The front cover of a cleaning robot needs a hidden fixing at its lower edge. The cover is 3 mm ABS, painted outside, and nothing may show or be drilled through it. With all that hangs on it, it weighs under 3 kg; other fixings hold its top.

Datum: robot's centre line, x sideways, y rearward, z from the floor. A steel deck, 4 mm thick, has its top at z 340 and its front edge at y −264. Two 5.5 mm holes at (±72, −244) take screws from below. The cover's inner face stands nearly upright there, at y −278 in the middle and −275 at x ±72; its curved surface comes as a file. The cover comes off for repairs, so the threads must last. 300 robots a year.

The cover must not be pierced, so the fixing is bonded behind it. A 2 mm pad, 172 mm wide and 30 mm high, follows the inner face and leaves 0.1 mm for adhesive. One piece across both screws keeps their spacing true while the glue sets.

At each hole a boss 13 mm across and 13 high stands on the deck. Its 6 mm hole, 11 mm deep, takes a melted-in M5 insert, because threads cut in nylon would wear with repeated removal. The boss centre is about 31 mm behind the cover. A 2.5 mm floor, 24 mm wide, and an upright 2 mm web carry the load across.

Nylon powder printing takes the curved face straight from the surface file, and needs no tool for 300 pieces.

The model, in build123d:

```python
"""Chest foot."""

import math
from functools import cache
from build123d import *

SKIN = 3  # wall of the formed covers
BOND = 0.1
CHEST_PLANE = Plane((0, 0, 0), (1, 0, 0), (0, -1, 1))
CHEST_S0, CHEST_STEP, CHEST_BREAK = -40, 120, 6
CHEST = ((355, 9, 103, 34), (477, 8, 107, 41), (584, 7, 119, 50), (661, 6, 141, 54), (699, 4, 172, 56),
         (693, 4, 203, 56), (645, 3, 210, 56), (561, 3, 188, 57), (455, 3, 142, 56))


@cache
def bends_of(rows):
    """Second derivatives of the natural cubic spline through evenly spaced rows."""
    bend = [[0.0] * len(rows[0]) for _ in rows]
    for _ in range(25):
        for k in range(1, len(rows) - 1):
            bend[k] = [(6 * (a - 2 * b + c) - p - q) / 4 for a, b, c, p, q in zip(*rows[k - 1:k + 2], bend[k - 1], bend[k + 1])]
    return bend


@cache
def between(rows, t):
    """The row at place t on that spline."""
    k = min(max(int(t), 0), len(rows) - 2)
    f, bend = t - k, bends_of(rows)
    return tuple(a + (b - a) * f - f * (1 - f) * ((2 - f) * p + (1 + f) * q) / 6 for a, b, p, q in zip(rows[k], rows[k + 1], bend[k], bend[k + 1]))


def chest_point(x, s):
    high, crown, half, fall = between(CHEST, (s - CHEST_S0) / CHEST_STEP)
    bevel = sum(math.hypot(over, CHEST_BREAK) + over for over in (x - half, -x - half)) / 2
    return CHEST_PLANE.from_local_coords((x, s, high - crown * (x / 100) ** 2 - fall / 100 * bevel))


def normal_of(point, u, v):
    return (point(u + 0.1, v) - point(u - 0.1, v)).cross(point(u, v + 0.5) - point(u, v - 0.5)).normalized()


def skin(point, sections, out, inward):
    """A smooth face through sections of a surface, moved out along its normals, and all that lies behind it."""
    net = [[point(u, v) + normal_of(point, u, v) * out for u, v in section] for section in sections]
    return Solid.extrude(Face.make_surface_from_array_of_points(net, tol=0.04, min_deg=3, max_deg=3), inward)


@cache
def breast(out=0.0):
    """All that lies under the chest and its bevels, grown by out."""
    sections, right = [], (35, 70, 100, 122, 136, 145, 155, 164, 178, 200, 230, 275, 320)
    for s in range(CHEST_S0, 921, 40):
        shift = between(CHEST, (s - CHEST_S0) / CHEST_STEP)[2] - 150
        sections.append([(x + shift * math.sin(x * math.pi / 320), s) for x in (*(-x for x in right[::-1]), 0, *right)])
    return skin(chest_point, sections, out, CHEST_PLANE.z_dir * -650)


UP = (0, 0, 1)
DOWN = (0, 0, -1)
LEFT = (1, 0, 0)
AFT = (0, 1, 0)
SIDES = (1, -1)  # left, right
HANG = (Align.CENTER, Align.CENTER, Align.MAX)


def at(x, y, z, way=UP, across=None):
    """A place whose z axis points that way."""
    return Plane((x, y, z), across or (AFT if abs(way[0]) > 0.9 else LEFT), way).location


def drill(places, d, depth, start=0.0):
    """Holes that run down the z axis of each place."""
    with Locations(*[place * Pos(0, 0, -start) for place in places]):
        Cylinder(d / 2, depth, align=HANG, mode=Mode.SUBTRACT)


PLATE = 4  # stainless sheet of chassis, deck and brackets
DECK_Z = 336
DECK_TOP = DECK_Z + PLATE
SHOULDER_Z = 850
CHEST_FOOT, CHEST_LEG = (72, -244), (90, 168)
CHEST_SCREWS = [at(side * x, y, z, DOWN) for (x, y), z in ((CHEST_FOOT, DECK_Z), (CHEST_LEG, SHOULDER_Z)) for side in SIDES]
BLOCK_WALL, BOSS, INSERT_HOLE = 2, (13, 13), (6, 11)


def span(x, y, z):
    """The box between these ends."""
    return Solid.make_box(x[1] - x[0], y[1] - y[0], z[1] - z[0], Plane((x[0], y[0], z[0])))


def bonding_block(body, pad, webs, seats=()):
    """A pad that follows the inside of a cover, with its webs and a boss for an insert under each seat."""
    with BuildPart() as block:
        add(pad)
        add(body(-SKIN - BOND - BLOCK_WALL), mode=Mode.SUBTRACT)
        add(webs)
        if seats:
            with Locations(*seats):
                Cylinder(BOSS[0] / 2, BOSS[1], align=HANG)
            drill(seats, *INSERT_HOLE)
        add(body(-SKIN - BOND), mode=Mode.INTERSECT)
    return block.part


(x, y), z = CHEST_FOOT, DECK_TOP
webs = [web for side in SIDES for web in (span((side * x - 12, side * x + 12), (-300, y), (z, z + 2.5)), span((side * x - 1, side * x + 1), (-300, y), (z, z + 12)))]

result = bonding_block(breast, span((-x - 14, x + 14), (-300, y), (z, z + 30)), webs, [screw * Pos(0, 0, -PLATE) for screw in CHEST_SCREWS[:2]])
```
